This is the driven link for the middle finger and the thumb of a force-feedback glove, 80 a year. Datum: the driven axis, along y; x to the far hinge at 84, z out of the hand's back.

- Servo: x −4 to 19.5, z ±4, y −5 to 10.2; goes in from +y and must float. Its lead leaves at x 16.
- A bracket lands on y 5, a cover on the palm side; screws of both at x −6.3 and 21.8.
- Ball bearing 7 × 2, flange 8.1 × 0.5, outer face at y −7.2.
- Sensor board on that same plane, x −6.5 to 32, 12 wide; its screw at x 21.5, z 2.6, a peg for it at x 16, z −3.6.
- Thermal pad, 4 across and 2.5 thick, from the servo to that board at x 10, z −1.8.
- Far hinge: a 6 mm thick link on a 3.05 pin; its edges leave the pin at 35° and 62° to its chord. Stop it at 20° and 140° included.
- The housing's ledge must catch the tail, within 10.9 mm of the axis.
- One 3.2 mm cable to tie.

Side load: 10 N, 68 mm beyond the far hinge.

The link is a box round the servo that tapers into a fork. With pocket, stops, pad and cable anchor in one piece, and 80 a year, I print it in PA12 powder, on its side.

It is 10 mm wide. The pocket leaves 0.3 mm round the servo, so the case can't carry load into it. A pad brings the −y side out to y −7.2, where it seats the bearing and the board. A notch passes the servo's lead. On the tail a tooth meets the housing's ledge.

The fork has a 6.4 mm gap and cheeks of 1.8 mm. Side force there is 10 × 0.068 = 0.68 N m, which the cheeks take as a couple 8.2 mm apart: 83 N each, about 17 MPa in the bore, where nylon stands about 45. The slot's two end faces are set to the outer link's edges, and stop it at 20° and 140° without added pieces. Both cheeks are reamed in line, as the hinge would bind otherwise.

The model, in CadQuery:

```python
"""Long root link."""

import math
import cadquery as cq

SHORT = 6
MEDIUM = 8
PILOT = 1.35
SPOT = 3.7
PLAY, LEAD = 0.2, 0.3
CABLE_D = 3.2
ZIP_W = 1.8
ZIP_T = 0.8
ANCHOR_L = 5.6
ANCHOR_T = 2.2
YOKE_BAR = -11.2
BALL_D = 7
BALL_W = 2
BALL_FLANGE = 8.1
BALL_FLANGE_W = 0.5
SERVO_X0 = -4
SERVO_X1 = 19.5
SERVO_T = 8
SERVO_Y0 = -5
SERVO_SCREWS = (-6.3, 21.8)
LEAD_X = 16
LINK_W, ROOT_H, ROOT_TAIL, ROOT_STEP, PAD_Y, PAD_END = 10, 6.4, -8.6, 26.5, -7.2, 24.4
SERVO_FLOAT = 0.3  # round the servo in its printed pocket
POCKET = SERVO_T / 2 + SERVO_FLOAT
KEEPER_Y = -2.2
KEEPER_T = 1.1
KEEPER_PROUD = 0.8
FORK_TOP, FORK_LOW, FORK_NOSE, FORK_GAP = 5.8, 3.5, 3.4, 6.4
MODULE_BOARD_T = 0.8
MODULE_BOARD_X = (-6.5, 32)
MODULE_SCREW, MODULE_PEG, PEG_D, PEG_H, MODULE_SOCKET_X = (21.5, 2.6), (16, -3.6), 1.6, 1.5, 27
GAP_PAD, GAP_PAD_D, GAP_PAD_T = (10, -1.8), 4, 2.5  # leads the servo's heat to the board's thermal switch
TOOTH_ANGLE = 150
TOOTH_RISE = 2
TOOTH_ROOT = 8
TOOTH_R = -YOKE_BAR - LEAD
TOOTH_Y = KEEPER_Y - SPOT / 2
BRACKET_FOOT = 3
PEAK_R = 3.2
HEEL_ANGLE = 62
THROAT_ANGLE = 35
INCLUDED = (20, 140)
PEAK_BORE = 3  # the fork's bore
EYE_LEAD = 0.2
SOCKET_H = 3.5
PLUG_END = 6.6
LINK_ANCHOR = (MODULE_SOCKET_X + PLUG_END + 4, PAD_Y - MODULE_BOARD_T - SOCKET_H / 2, 0)


def heading(degrees):
    return cq.Vector(math.cos(math.radians(degrees)), math.sin(math.radians(degrees)), 0)


def side(y, x=0, z=0):
    """A workplane across the hinge axes at y; it shows x and z, and extrudes toward -y."""
    return cq.Workplane("XZ", origin=(x, y, z))


def reamed(at, along, d, depth):
    """What reamer and countersink take out."""
    at, along = cq.Vector(*at), cq.Vector(*along)
    r = d / 2 + EYE_LEAD
    bore = cq.Workplane(obj=cq.Solid.makeCylinder(d / 2, depth, at, along))
    return bore.union(cq.Workplane(obj=cq.Solid.makeCone(r, 0, r, at, along)))


def block(x0, x1, y0, y1, z0, z1):
    return cq.Workplane("XY").box(x1 - x0, y1 - y0, z1 - z0, centered=False).translate((x0, y0, z0))


def anchor(d, depth):
    """A bar under the cable along x; it reaches down to the piece that carries it"""
    x, y, z = LINK_ANCHOR
    return block(x - ANCHOR_L / 2, x + ANCHOR_L / 2, y + d / 2, y + depth, z - d / 2, z + d / 2)


def tie_band(d, more=0.0):
    """The band that goes round the cable and its bar; with more, the band's tunnel."""
    x, y, z = LINK_ANCHOR
    half = ZIP_W / 2 + more
    plane = cq.Workplane("YZ", origin=(x - half, y + ANCHOR_T / 2, z))
    outer = plane.slot2D(d + ANCHOR_T + 2 * (ZIP_T + more), d + 2 * (ZIP_T + more)).extrude(2 * half)
    inner = cq.Workplane("YZ", origin=(x - half, y + ANCHOR_T / 2, z)).slot2D(d + ANCHOR_T, d).extrude(2 * half)
    return outer.cut(inner)


def peg(x, y, z):
    return side(y, x, z).circle(PEG_D / 2).extrude(PEG_H).faces("<Y").edges().chamfer(LEAD)


def hinge_slot(x, first, last, eye):
    """The room of an eye whose two edges turn as far as these headings; the slot's faces stop them."""
    a, b = heading(first - 90) * eye + heading(first), heading(last + 90) * eye + heading(last)
    corners = [a, a + heading(first) * 20, heading((first + last) / 2) * 30, b + heading(last) * 20, b]
    room = side(FORK_GAP / 2, x).polyline(corners).close().extrude(FORK_GAP)
    return room.union(side(FORK_GAP / 2, x).circle(eye + LEAD).extrude(FORK_GAP))


def ledge_room():
    """What the link gives up behind the tooth, for the housing's ledge"""
    corners = [(0, 0), *((heading(a) * (3 * TOOTH_R)).toTuple()[:2] for a in (TOOTH_ANGLE, 210, 270))]
    room = side(TOOTH_Y).polyline(corners).close().extrude(TOOTH_Y - PAD_Y)
    return room.cut(side(TOOTH_Y).circle(TOOTH_ROOT).extrude(TOOTH_Y - PAD_Y))


length = 84

nose = length + FORK_NOSE
link = (
    side(LINK_W / 2)
    .polyline([
        (ROOT_TAIL, KEEPER_PROUD - ROOT_H), (ROOT_STEP + 3, KEEPER_PROUD - ROOT_H), (nose, -FORK_LOW),
        (nose, FORK_TOP), (ROOT_STEP + 3, ROOT_H), (ROOT_TAIL, ROOT_H),
    ])
    .close()
    .extrude(LINK_W)
)
link = link.edges("|Y").edges("<X").edges(">Z").fillet(4.5)
link = link.edges("|Y").edges(">X").edges("<Z").fillet(2.4)
link = link.edges().filter(lambda e: e.geomType() == "LINE" and e.Length() > 40).fillet(1.6)

# Pad for the module's board, which also walls the servo's pocket
pad = block(ROOT_TAIL, PAD_END, PAD_Y, -LINK_W / 2 + 1, -ROOT_H, ROOT_H)
pad = pad.edges("|Y").edges("<X").edges(">Z").fillet(4.5)
link = link.union(pad).union(peg(MODULE_PEG[0], PAD_Y, MODULE_PEG[1]))

# A rest under the board's far end, and the cable's anchor
link = (
    link.union(block(MODULE_BOARD_X[1] - 3, MODULE_BOARD_X[1], PAD_Y, 0, -3.5, 3.5))
    .union(anchor(CABLE_D, LINK_W / 2 + 1))
    .cut(tie_band(CABLE_D, LEAD))
)

# The tooth that ends extension
tooth = (
    side(TOOTH_Y)
    .polyline([(0, 0), (0, ROOT_H), (-TOOTH_R, ROOT_H + TOOTH_RISE), (-TOOTH_R, 0)])
    .close()
    .extrude(TOOTH_Y - PAD_Y)
    .intersect(side(TOOTH_Y).circle(TOOTH_R).extrude(TOOTH_Y - PAD_Y))
)
link = link.union(tooth).cut(ledge_room())

# The servo's pocket and the rebate of the keeper, the cover on the palm side
link = link.cut(
    block(SERVO_X0 - SERVO_FLOAT, SERVO_X1 + SERVO_FLOAT, SERVO_Y0 - 0.15, LINK_W, -ROOT_H, POCKET)
).cut(block(ROOT_TAIL, ROOT_STEP, SERVO_Y0 - 0.15, LINK_W, -ROOT_H, -POCKET))

# A notch that passes the servo's plug and lead, a window for the gap pad, and the recess for the bearing's flange
link = (
    link.cut(block(LEAD_X - 2.9, LEAD_X + 2.9, PAD_Y, -LINK_W / 2, 0.5, ROOT_H))
    .cut(side(PAD_Y, GAP_PAD[0], GAP_PAD[1]).circle(GAP_PAD_D / 2 + PLAY).extrude(-GAP_PAD_T))
    .cut(side(PAD_Y).circle(BALL_FLANGE / 2 + PLAY).extrude(-BALL_FLANGE_W))
)

# Fork of the peak hinge
link = link.cut(
    hinge_slot(length, 180 + INCLUDED[0] + THROAT_ANGLE, 180 + INCLUDED[1] + HEEL_ANGLE, PEAK_R)
).cut(reamed((length, LINK_W / 2, 0), (0, -1, 0), PEAK_BORE, LINK_W + 1))

# Seat of the bearing
link = link.cut(reamed((0, PAD_Y + BALL_FLANGE_W, 0), (0, 1, 0), BALL_D, BALL_W))

# Pilot holes of the keeper, the bracket and the module's board
screws = [(x, 0) for x in SERVO_SCREWS]
link = (
    link.cut(
        cq.Workplane("XY", origin=(0, KEEPER_Y, -POCKET))
        .pushPoints(screws)
        .circle(PILOT / 2)
        .extrude(SHORT - KEEPER_T + 0.6)
    )
    .cut(side(LINK_W / 2).pushPoints(screws).circle(PILOT / 2).extrude(MEDIUM - BRACKET_FOOT + 0.6))
    .cut(
        side(PAD_Y, MODULE_SCREW[0], MODULE_SCREW[1])
        .circle(PILOT / 2)
        .extrude(-(SHORT - MODULE_BOARD_T + 0.6))
    )
)

result = link
```
